A sprung wheel unit slides 13 mm up and down from mid-travel on two upright chromed poles, 49.8 mm in diameter and 467 mm apart. The first pole guides it; this bush runs on the second and only stops the unit from turning, while the poles may stand slightly out of parallel. It sits in the lower end of a steel sleeve, in a bore of 62 mm that is 37 mm deep, and a grease nipple feeds the space above it. At mid-travel a fixed collar, 70 mm across, stands 16 mm below the sleeve's end; the bush must land on it as the unit reaches the bottom of its travel. The side load is up to 3.4 kN in a damp, dusty hall. 36 bushes a year.

This bush must hold the unit against turning without fighting the first pole, so it is short and loose. The bore is 51 mm, 1.2 mm over the pole before pressing in takes up a little. The shank is only 20 mm long, so a pole that leans slightly doesn't jam.

Phosphor bronze runs well on greased chrome. The load of 3.4 kN on about 50 x 22 mm is 3 MPa, which is low for it.

The shank is turned 0.09 mm over the 62 mm bore for a press fit. A flange 70 mm across and 3 mm thick stops the bush at the sleeve's end and uses up the difference between 16 mm and the 13 mm of travel, so it lands squarely on the collar. Seat and bore are turned in one chucking to keep them true; a 1 mm chamfer leads the shank into its seat.

CAD program (CadQuery, mm):

```python
"""Follower bush."""

import cadquery as cq

LEAD_IN = 1
POLE_D = 50
FOLLOWER_PLAY = 1
BUSH_D = 62
FOLLOWER_L = 20
BUSH_FLANGE_D = 70
BUSH_FLANGE_T = 3
BUSH_PRESS = 0.09


d = POLE_D + FOLLOWER_PLAY
length = FOLLOWER_L

inner, outer, c = d / 2, (BUSH_D + BUSH_PRESS) / 2, LEAD_IN
bush = (
    cq.Workplane("XZ")
    .polyline([
        (inner, -BUSH_FLANGE_T),
        (BUSH_FLANGE_D / 2, -BUSH_FLANGE_T),
        (BUSH_FLANGE_D / 2, 0),
        (outer, 0),
        (outer, length - c),
        (outer - c, length),
        (inner + c, length),
        (inner, length - c),
    ])
    .close()
    .revolve(360, (0, 0, 0), (0, 1, 0))
)

result = bush
```
